- Wanted: a wheel for the third mesh of a servo's gear train, 30,000 a year.
- It is driven at 40 to 9 by a steel pinion of 9 teeth, module 0.3, shift 0.45, 20 degrees, at 7.42 mm between centres.
- It sits on a pinion shaft with 10 teeth of module 0.4, shift 0.45. These are turned down to 4.43 mm across and left soft where the wheel goes. It must not slip there.
- Heights from the top of the output gear below: the part above it starts at 4.0 mm. Both turn or stand close, so leave running gaps.
- A shaft neck of 7.2 mm stands 10.17 mm away, and a thin shaft of 1.8 mm stands 7.35 mm away, both between centres. The cover's wall has a round hollow for the wheel, 12.96 mm across at the wheel's upper face.
- Load at stall: 0.92 N m, in short peaks. Greased.

With 40 teeth of module 0.3, the pitch radius is 6 mm and the tooth force 0.92 / 0.006 = 153 N. A face of 3.0 mm fits the 4 mm of height with 0.5 mm on each side. At that width I estimate nearly 600 MPa at the tooth root, so the wheel is 16MnCr5, turned, broached, hobbed and case-hardened.

A shift of -0.2 suits the centre distance. The tips are 12.45 mm across and pass the neck with 0.35 mm to spare, the cover's wall with 0.25 mm and the thin shaft with 0.23 mm.

The hole is broached with the pinion's own tooth form, between 3.9 and 4.4 mm. It is 0.03 mm tight over the tips, which centres the wheel, and just clear on the flanks. Ten flanks, 0.25 mm high and 3 mm long, take the torque at about 60 MPa. A plain press fit would rely on friction alone. One end is countersunk, so the pinion starts straight.

The model, in build123d:

```python
"""Third wheel, drawn upside down: z = 0 is its upper face, 3.5 mm above the output gear.

The countersunk face, at z = 3, looks down at that gear.
"""

import math
from collections import namedtuple
from build123d import *

LEAD_IN = 0.3  # chamfer on seats and spigots
Teeth = namedtuple("Teeth", "module count shift tip_d backlash")
PRESSURE_ANGLE = 20
THIRD_TEETH = Teeth(0.3, 40, -0.2, 12.45, 0.03)
COARSE_TEETH = Teeth(0.4, 10, 0.45, 5.05, 0.01)
Bush = namedtuple("Bush", "d bore_d")
PIN_BUSH = Bush(4.5, 2.5)
SMALL_EDGE = 0.2  # chamfer on bushes, journals and toothed holes
LOW_SHOULDER, HIGH_SHOULDER = -0.8, 11.8  # levels of the shafts' shoulders, counted up from 8.0 below the output gear's top
Pinion = namedtuple("Pinion", "teeth seat_d seat_l teeth_l shaft_d length bush")
Wheel = namedtuple("Wheel", "teeth face pinion pilot_d")
FIRST_FACE, SECOND_FACE, THIRD_FACE, FACE_GAP = 0.8, 1.7, 3.0, 0.5
FIRST_Z = LOW_SHOULDER + LEAD_IN
SECOND_Z = FIRST_Z + FIRST_FACE + FACE_GAP
OUTPUT_Z = SECOND_Z + SECOND_FACE + FACE_GAP
THIRD_PINION = Pinion(COARSE_TEETH, 4.4, LEAD_IN + THIRD_FACE, HIGH_SHOULDER - OUTPUT_Z, 3.2, HIGH_SHOULDER - LOW_SHOULDER, PIN_BUSH)
THIRD_WHEEL = Wheel(THIRD_TEETH, THIRD_FACE, THIRD_PINION, 3.9)


def polar(radius, angle):
    return radius * math.cos(angle), radius * math.sin(angle)


def root_d(teeth):
    return teeth.module * (teeth.count - 2.5 + 2 * teeth.shift)


def gear_profile(teeth, tip_d=None, foot_d=None):
    """Involute spur teeth, with a tooth on +X; tip_d and foot_d cut them short."""
    alpha = math.radians(PRESSURE_ANGLE)
    pitch_r = teeth.module * teeth.count / 2
    base_r, tip_r, foot_r = pitch_r * math.cos(alpha), (tip_d or teeth.tip_d) / 2, (foot_d or root_d(teeth)) / 2
    thickness = teeth.module * (math.pi / 2 + 2 * teeth.shift * math.tan(alpha)) - teeth.backlash

    def half_angle(r):
        pressure = math.acos(min(1, base_r / r))
        return thickness / (2 * pitch_r) + math.tan(alpha) - alpha - math.tan(pressure) + pressure

    start_r, step = max(base_r, foot_r), 2 * math.pi / teeth.count
    flank = [start_r, (start_r + tip_r) / 2, tip_r]
    on = lambda r, side, turn=0: polar(r, turn + side * half_angle(r))
    tooth = [Edge.make_three_point_arc(*(on(r, side) for r in flank)) for side in (-1, 1)]
    tooth += [Edge.make_line(on(foot_r, side), on(base_r, side)) for side in (-1, 1) if foot_r < base_r]
    tooth.append(Edge.make_three_point_arc(on(tip_r, -1), on(tip_r, 0), on(tip_r, 1)))
    tooth.append(Edge.make_three_point_arc(on(foot_r, 1), on(foot_r, 0, step / 2), on(foot_r, -1, step)))
    return Face(Wire([edge.rotate(Axis.Z, math.degrees(k * step)) for k in range(teeth.count) for edge in tooth]))


def round_step(d, start, end, at=Vector(), mode=Mode.ADD, taper=0):
    """A boss or bore of diameter d from one level to another, drafted toward its end."""
    cone = 2 * abs(end - start) * math.tan(math.radians(taper))
    way = 1 if end > start else -1
    plane = Plane((at.X, at.Y, start), x_dir=(1, 0, 0), z_dir=(0, 0, way))
    add(Solid.make_cone(d / 2, (d - cone) / 2, abs(end - start), plane) if taper else Solid.make_cylinder(d / 2, abs(end - start), plane), mode=mode)


def toothed_hole(size):
    return gear_profile(size.pinion.teeth._replace(backlash=0), tip_d=size.pinion.seat_d, foot_d=size.pilot_d)


def mouth_d(size):
    return size.pilot_d + 2 * SMALL_EDGE


def cut_toothed_hole(size, top):
    """The pinion enters from the top, which is countersunk."""
    with BuildSketch(mode=Mode.PRIVATE) as hole:
        add(toothed_hole(size))
    extrude(hole.sketch, amount=top, dir=(0, 0, 1), mode=Mode.SUBTRACT)
    round_step(mouth_d(size), top, top - 2 * SMALL_EDGE, mode=Mode.SUBTRACT, taper=45)


size = THIRD_WHEEL

with BuildPart() as wheel:
    with BuildSketch():
        add(gear_profile(size.teeth))
    extrude(amount=size.face)
    cut_toothed_hole(size, size.face)

result = wheel.part
```
